On a vacuum gripper, each of two upright bars carries two suction-cup holders that the operator slides along it by hand, 80 bars a year in all. Each holder rides on a square sleeve, 40.8 mm inside and 76 mm long, whose middle must travel from 120 to 150 mm either side of the bar's middle; the bar's own mounting is welded to its back within 77 mm of the middle. A holder brings about 150 N, must not slide off if its clamp screw is slack, and any open end is closed by a plug that reaches 13 mm in.

The sleeve points to one stock size, 38.1 mm square tube, here with a 3 mm wall. In the sleeve it has 2.7 mm of play, enough for the tube's tolerance, its seam and the paint. Strength is no issue: 150 N about 100 mm outside the mounting gives 15 N m, or some 4 MPa.

The bar is S235, sawn square to 456 mm. On its front face, 22 mm from each end, is an M5 hole tapped through the wall. A screw head there stops a slack sleeve. It lets the sleeve's middle go out to about 164 mm, past the 150 mm asked for, and can be taken out to remove a holder.

At 22 mm the screw also stays clear of the plug, which reaches in only 13 mm. The wall gives the thread fewer than four turns, which is enough for a stop that carries no working load.

The part in FreeCAD (millimetres):

```python
"""Cup bar; z runs along it from one end, so its middle is at z = 228, and its front faces +x."""

import FreeCAD as App
import Part
from FreeCAD import Vector

X = Vector(1, 0, 0)

WALL, CORNER = 3, 6  # of the square tubes
BAR_W = 38.1
LENGTH = 456
CUP_BAR_HOLES = [Vector(BAR_W / 2, 0, z) for z in (22, LENGTH - 22)]  # screw heads keep a slack holder on the bar
HOLE_D, HOLE_DEPTH = 5, 8


def rounded_bar(w, r, length):
    """A square bar along z with rounded corners."""
    box = Part.makeBox(w, w, length, Vector(-w / 2, -w / 2, 0))
    corners = [e for e in box.Edges if e.BoundBox.ZLength > length / 2]
    return box.makeFillet(r, corners)


bar = rounded_bar(BAR_W, CORNER, LENGTH).cut(rounded_bar(BAR_W - 2 * WALL, CORNER - WALL, LENGTH))

for at in CUP_BAR_HOLES:
    bar = bar.cut(Part.makeCylinder(HOLE_D / 2, HOLE_DEPTH, at, -X))

result = bar
Part.show(result)
```
